This is the housing behind the intercom panel on a robot's mast; 200 are needed a year. The panel is 113 x 42 x 3 mm with R3 corners, and is held by four 2.9 mm tapping screws, 9.5 long, at 104 x 33 mm. Behind it a volume control, 14 mm left of the centre as one faces the panel, reaches back 8 mm, and a small speaker, 20 mm right of the centre, 4 mm. The box mounts on a flat aluminium face with two M3 threads, 70 mm apart and level about the panel's centre. Three 3 mm leads come out of that face through a grommet 18 mm across, 20 mm right of the centre and so right behind the speaker; they want a bend radius of 10 mm. Panel and box together may stand 30 mm off the mast. Staff press the knob with up to 50 N.

At 200 a year I print it in ABS, solid, with its back on the bed. The open front then needs no support.

The outline follows the panel. The depth comes from the leads, which turn behind the speaker: 2 mm of back, 13 mm for a 3 mm lead with 10 mm inside its bend, and 4 mm for the speaker make 19. I make it 21, which leaves 2 mm to spare there, and 11 mm behind the volume control for a lead to pass. With the panel that stands 24 mm off the mast.

Walls are 2 mm. Four 8 mm posts grow out of the corners and carry the knob's push straight to the mast. Their 2.3 mm pilot holes are 9 mm deep, for the 6.5 mm of screw that passes the panel.

The back has two 3.4 mm holes for the M3 screws and a 19 mm hole that clears the grommet, so the box lies flat on the mast. Two open slots, 4 mm wide, run 12 mm back from the front edge of the top wall.

The part in CadQuery (millimetres):

```python
"""Intercom box. The middle of its back is the origin, z points from the mast to the panel, and +y is up on the robot."""

import cadquery as cq

CLEAR = {3: 3.4, 4: 4.5, 5: 5.5, 6: 6.6}  # clearance holes
PILOT = 2.3
INTERCOM = (113, 42, 24)
INTERCOM_FACE = 3
INTERCOM_SCREWS = (104, 33)
GRILLE_Y = 20
INTERCOM_SLOT_Y = 42
INTERCOM_SLOT = (4, 12)
INTERCOM_WALL, INTERCOM_FIXING, INTERCOM_BORE = 2, 70, 12
BOTH = (-1, 1)


length, height, depth = INTERCOM[0], INTERCOM[1], INTERCOM[2] - INTERCOM_FACE

posts = (  # corner posts
    cq.Workplane("XY")
    .rarray(*INTERCOM_SCREWS, 2, 2)
    .placeSketch(cq.Sketch().rect(8, 8).vertices().fillet(3))
    .extrude(2 * depth)
)
cavity = (
    cq.Workplane("XY", origin=(0, 0, INTERCOM_WALL))
    .rect(length - 2 * INTERCOM_WALL, height - 2 * INTERCOM_WALL)
    .extrude(depth)
    .cut(posts)
)
slots = (  # two slots in the top
    cq.Workplane("XZ", origin=(0, height / 2, 0))
    .pushPoints([(b * INTERCOM_SLOT_Y, depth) for b in BOTH])
    .slot2D(2 * INTERCOM_SLOT[1], INTERCOM_SLOT[0], 90)
    .extrude(INTERCOM_WALL)
)

box = (
    cq.Workplane("XY")
    .rect(length, height)
    .extrude(depth)
    .edges("|Z")
    .fillet(3)
    .cut(cavity)
    .faces(">Z")
    .workplane(origin=(0, 0, depth))
    .tag("rim")
    .rarray(*INTERCOM_SCREWS, 2, 2)
    .hole(PILOT, 9)
    .workplaneFromTagged("rim")
    .pushPoints([(b * INTERCOM_FIXING / 2, 0) for b in BOTH])
    .hole(CLEAR[3])
    .workplaneFromTagged("rim")
    .pushPoints([(GRILLE_Y, 0)])
    .hole(INTERCOM_BORE + 7)  # clears the mast's grommet
    .cut(slots)
)

result = box
```
